At the top of a floor jack's pump handle the user needs a crosspiece to pull on with both hands, and to twist for lowering.

- The handle is a steel tube, 33.7 mm outside. It will be drilled across to suit this part, which is fixed in it at mid-length.
- A rubber grip goes on each side. Its bore is 20 mm and 107 mm deep, closed at the outer end, and it must hold by its own stretch.
- Leave about 2 mm between handle and grips for fixing.
- Pulling force is 400 N in all, and at worst one hand applies it at the very end. Twisting takes up to 30 N m.
- The jack is dropped and leaned on, and stands in damp workshops.
- Production is 600 a year.

Half-inch steel pipe does this job: 21.3 mm outside with a 2.6 mm wall, in S355. It stretches the 20 mm grips by 1.3 mm, so they hold without glue, and it welds to the handle tube.

The length is a sum: 33.7 mm of handle, two grips of 107 mm and about 2 mm each side for the weld make 252 mm.

If one hand pulls the full 400 N at the end, 109 mm out from the handle, the pipe bends with 43.6 N m. Over a section modulus of 639 mm³ that is 68 MPa, about a fifth of yield. The rest is there for knocks and leaning. Solid bar would only add weight at the top of the handle.

The piece is sawn to length and deburred at both ends, so that they don't cut the grips as these are pushed on. It needs nothing more before welding and painting.

CAD program (FreeCAD, mm):

```python
"""Handle bar."""

import FreeCAD as App
import Part
from FreeCAD import Vector

HANDLE_WALL = 2.6
BAR_D = 21.3
BAR_L = 252

bore = BAR_D - 2 * HANDLE_WALL
outside = BAR_D
length = BAR_L

bar = Part.makeCylinder(outside / 2, length)
result = bar.cut(Part.makeCylinder(bore / 2, length))

Part.show(result)
```
